A coupling turns at 3,000 rpm inside an aluminium housing, under an open window of 37 x 30 mm. The part wanted here closes that window against fingers and dirt, and comes off quickly when the coupling needs tightening.

Measure from the shaft axis and the middle of the housing's length. The housing's flat top is 29.2 mm above the axis. Its sides are 29.5 mm out, drawing in slightly above 6 mm, and end on a ledge 32 mm below the axis. Each side has an M3 thread at axis height, at mid-length. The bearing block and the motor plate stand at the two ends, 43 mm apart. Nothing should project more than 33 mm sideways or upward, screw heads aside. There is no load except a hand leaning on it. Quantity: 1,500 a year.

Top and both sides can be covered by one strip of sheet bent to a U. It is laser-cut from 1.5 mm 5052-H32, which takes a 1.5 mm inside radius, and powder-coated. At 1,500 a year this needs no tool of its own.

The inside is 59 mm wide, to fit the housing's sides, and the outside 62 mm. The legs end 0.3 mm above the ledges, and the length of 42.4 mm leaves 0.3 mm to the neighbour at each end. A bent part varies by a few tenths, and these gaps absorb that. The top lies 0.3 mm above the housing, so the legs and not the roof set its position.

One M3 screw in each leg holds it. The holes are 3.8 mm, which gives the bends 0.4 mm of error either way. With two screws out, the cover lifts straight off.

The model, in build123d:

```python
"""Coupling cover."""

from build123d import *

HOUSING_L = 43
HOUSING_Y = 31
HOUSING_TOP = 31
SILL_Z = -32
HOOD_T, HOOD_R, HOOD_GAP = 1.5, 1.5, 0.3  # the black cover
HOOD_HOLE = 3.8


def both_sides(half):
    """A symmetric outline from its right half; corners are (across, up, radius)."""
    return half + [(-u, v, r) for u, v, r in reversed(half)]


def profile(corners, plane=Plane.XY):
    """A sketch of an outline with rounded corners."""
    with BuildSketch(plane) as sketch:
        Polygon(*[(u, v) for u, v, _ in corners], align=None)
        for u, v, r in corners:
            if r:
                fillet(sketch.vertices().sort_by_distance((u, v, 0))[0], r)
    return sketch.sketch


foot = SILL_Z + HOOD_GAP
section = both_sides([(HOUSING_Y - HOOD_T, HOUSING_TOP - HOOD_T, HOOD_R), (HOUSING_Y - HOOD_T, foot, 0), (HOUSING_Y, foot, 0), (HOUSING_Y, HOUSING_TOP, HOOD_R + HOOD_T)])
with BuildPart() as part:
    extrude(profile(section, Plane.YZ), HOUSING_L / 2 - HOOD_GAP, dir=(1, 0, 0), both=True)
    with Locations(Plane.XZ):
        Hole(HOOD_HOLE / 2)

result = part.part
```
